This is the front half of a hand-held control panel with a touch screen, used by untrained staff and sometimes dropped.

Origin in the middle of the screen's lower edge, on the panel's face; y up the screen, z out of the face.

- Screen: 256 × 160 mm glass, flush with the face. Behind the glass a rim stands out 3 mm all round, with its front at z = −2.5. The back half presses the 1.1 kg screen forward.
- Back half: meets this one at z = −14, with the same outline: 292 mm wide from y = −16 to 177, then narrowing to 150 mm at y = 199, corners of 14 mm radius. A lip on it reaches 2 mm in, 2.75 mm inside the outline.
- Its six 2.9 mm tapping screws come from behind at (±137, 10), (±137, 155) and (±60, 184), and reach 9 mm in.
- Stop button: Ø16 at (−22, 180). Power button: Ø12 at (20, 180).
- 120 a year.

The screen's rim starts 2.5 mm behind the face, so the wall is 2.5 mm. Glass and plastic then lie flush, and the rim bears on the back of the wall all round the window. The window is 257.2 × 161.2 mm, 1.2 mm over the glass each way. Powder-printed nylon holds about ±0.3%, which is ±0.77 mm over this width, so with only 0.4 mm of play a window could come out 0.37 mm narrower than the glass. In a hall 15 °C colder it shrinks by another 0.35 mm against the glass. Together that is 1.12 mm, which the 1.2 mm covers; the rim still laps the wall by 2.4 mm.

Six round posts, Ø7.5, take the tapping screws. Their holes are Ø2.32, 0.8 of the screw, and 11 mm deep for the 9 mm reach. The posts beside the screen clear its rim by 2.25 mm, and they run into the face wall, which carries them.

The wall also leaves 0.25 mm of play round the back half's lip, which centres the two. Both halves must be printed in one build and the same way up, so that they shrink alike; from separate builds they can differ by more than this play. Round holes, 0.2 mm over size, take the buttons. The outer edge is rounded to 6 mm, for the hands that hold it.

Printed from PA12 powder, the shell needs no mould, and 120 a year would hardly pay for one. The nylon is tough enough to try in drop tests, which are still to be done.

The part in FreeCAD (millimetres):

```python
"""Pendant front."""

import FreeCAD as App
import Part
from FreeCAD import Vector

PENDANT_W, PENDANT_LOW, PENDANT_SIDE, PENDANT_HIGH, PENDANT_CREST, PENDANT_R = 292, -16, 177, 199, 150, 14
PENDANT_SPLIT, PENDANT_WALL, PENDANT_EDGE = 14, 2.5, 6
SCREEN_W = 256
SCREEN_H = 160
SCREEN_PLAY = 1.2  # the printed window can come out 0.77 narrow, and shrinks 0.35 more than the glass in the cold
STOP_AT = (-22, 180)
STOP = (16, 19, 21, 5, 1)
POWER_AT = (20, 180)
POWER = (12, 16, 15, 4, 1.5)
PENDANT_SCREWS = [(x, y) for x in (-137, 137) for y in (10, 155)] + [(x, 184) for x in (-60, 60)]
PENDANT_SCREW = (2.9, 13)
PENDANT_BOSS = 7.5
PENDANT_SEAT = 4


def pendant_plan(inset=0):
    side = [(PENDANT_W / 2, PENDANT_LOW), (PENDANT_W / 2, PENDANT_SIDE), (PENDANT_CREST / 2, PENDANT_HIGH)]
    points = side + [(-x, y) for x, y in side[::-1]]
    plan = Part.Face(Part.makePolygon([Vector(x, y, 0) for x, y in points + points[:1]]))
    if inset:
        plan = plan.makeOffset2D(-inset)
    return plan


def pendant_body(wall=0):
    """The body above the split, with round corners and a round front edge."""
    plan = pendant_plan(wall).translated(Vector(0, 0, -PENDANT_SPLIT))
    body = plan.extrude(Vector(0, 0, PENDANT_SPLIT - wall))
    corners = [e for e in body.Edges if e.BoundBox.ZLength > 1]
    body = body.makeFillet(PENDANT_R - wall, corners)
    rim = [e for e in body.Edges if e.CenterOfMass.z > -wall - 0.01]
    return body.makeFillet(PENDANT_EDGE - wall, rim)


def make_pendant_front():
    front = pendant_body().cut(pendant_body(PENDANT_WALL))

    seats = [Vector(x, y, -PENDANT_SPLIT) for x, y in PENDANT_SCREWS]
    bosses = [Part.makeCylinder(PENDANT_BOSS / 2, PENDANT_SPLIT - 1, seat) for seat in seats]
    front = front.multiFuse(bosses).removeSplitter()

    depth = PENDANT_SCREW[1] - PENDANT_SEAT + 2
    cuts = [Part.makeCylinder(0.8 * PENDANT_SCREW[0] / 2, depth, seat) for seat in seats]

    w, h = SCREEN_W + SCREEN_PLAY, SCREEN_H + SCREEN_PLAY
    cuts.append(Part.makeBox(w, h, PENDANT_WALL, Vector(-w / 2, SCREEN_H / 2 - h / 2, -PENDANT_WALL)))
    for (x, y), d in ((STOP_AT, STOP[0]), (POWER_AT, POWER[0])):
        cuts.append(Part.makeCylinder((d + 0.2) / 2, PENDANT_WALL, Vector(x, y, -PENDANT_WALL)))

    for tool in cuts:
        front = front.cut(tool)
    return front.removeSplitter()


result = make_pendant_front()
Part.show(result)
```
